50,000 wheels a year are needed for the third stage of a small servo's greased gear train, each carrying 0.28 N m at stall. The wheel is driven at 6.45 mm centres by a hardened steel pinion of 9 teeth, module 0.3, shifted outward by 0.4 module, and must sit fast on a second pinion, whose 9 teeth are ground to 5.025 mm across and end in a shoulder. Taking the top of the gear below as z = 0, that shoulder lies at z = 0.4 and the next gear's underside at z = 3.1, and the stack can shift by 0.2 mm in all.

Centres of 6.45 mm at module 0.3 leave 34 teeth for the wheel, shifted in by 0.4 module, 10.56 mm over the tips.

The load decides the material. 0.28 N m at a 5.1 mm pitch radius is 55 N. Against the steel pinion, on a 2.2 mm face, an aluminium flank would see about 1,170 MPa and dent. Steel on steel reaches about 1,630 MPa, which a case-hardened surface can bear at stall. So the wheel is 16MnCr5, turned, hobbed and hardened.

The thickness of 2.2 mm takes what the stack allows: 0.4 mm stays free below and 0.5 above before end play.

The bore is ground to 5.0 mm after hardening, because heat treatment moves it and the press fit is only 0.025 mm. A 0.1 mm chamfer leads the pinion in. The rim between bore and tooth roots is 2.1 mm thick.

CAD program (CadQuery, mm):

```python
"""Third wheel. Here z = 0 is its underside, where the pinion enters, 0.4 mm above the brief's z = 0; WHEEL_Z counts from the servo's base."""

from math import acos, cos, degrees, pi, radians, sin, tan
import cadquery as cq


class Teeth:
    def __init__(self, module, count, shift, backlash, topping=0, angle=20):
        self.module, self.count, self.shift = module, count, shift
        self.backlash, self.topping, self.angle = backlash, topping, angle


SHIFT = 0.4
WHEEL_LASH = {1: 0.05, 2: 0.05, 3: 0.03, 4: 0.035}  # anodising takes 0.025 of it on aluminium
STAGES = [(0.3, 8, 26), (0.3, 9, 33), (0.3, 9, 34), (0.5, 9, 31)]  # module, pinion, wheel
WHEEL = {k: Teeth(m, z, -SHIFT, WHEEL_LASH[k]) for k, (m, _, z) in enumerate(STAGES, 1)}  # 4 is the output wheel
WHEEL_Z = {1: (20.8, 22.2), 2: (23.0, 24.4), 3: (20.3, 22.5), 4: (14.1, 19.9)}  # wheels that overlap stay 0.3 apart at the ends of their play
WHEEL_BORE = {1: 3.0, 2: 3.0, 3: 5.0}
GEAR_CHAMFER = 0.1


def polar(centre, radius, angle):
    return centre[0] + radius * cos(radians(angle)), centre[1] + radius * sin(radians(angle))


def tip_d(t):
    return t.module * (t.count + 2 + 2 * (t.shift - t.topping))


def root_d(t):
    return t.module * (t.count - 2.5 + 2 * t.shift)


def flank(t, tip):
    """Three points of a tooth's involute, as radius and half angle, from the root's rounding up to that diameter."""
    base = t.module * t.count * cos(radians(t.angle))
    involute = lambda a: tan(a) - a
    at_base = (pi / 2 + 2 * t.shift * tan(radians(t.angle)) - t.backlash / t.module) / t.count + involute(radians(t.angle))
    return [(d / 2, degrees(at_base - involute(acos(base / d)))) for d in (base, (base + tip) / 2, tip)]


def toothed(t):
    """The outline of a spur gear with one tooth on +X."""
    side, pitch = flank(t, tip_d(t)), 360 / t.count
    (foot, foot_half), (middle, middle_half), (crest, crest_half) = side
    outline = cq.Workplane("XY").moveTo(*polar((0, 0), foot, -foot_half))
    for k in range(t.count):
        at = lambda r, a: polar((0, 0), r, k * pitch + a)
        outline = (
            outline.threePointArc(at(middle, -middle_half), at(crest, -crest_half))
            .threePointArc(at(crest, 0), at(crest, crest_half))
            .threePointArc(at(middle, middle_half), at(foot, foot_half))
            .threePointArc(at(root_d(t) / 2, pitch / 2), at(foot, pitch - foot_half))
        )
    return outline.close()


k = 3

result = (
    toothed(WHEEL[k])
    .extrude(WHEEL_Z[k][1] - WHEEL_Z[k][0])
    .faces(">Z")
    .workplane(origin=(0, 0, 0))
    .hole(WHEEL_BORE[k])
    .faces("<Z")
    .edges(cq.selectors.NearestToPointSelector((0, 0, 0)))  # the bore's rim
    .chamfer(GEAR_CHAMFER)
)
```
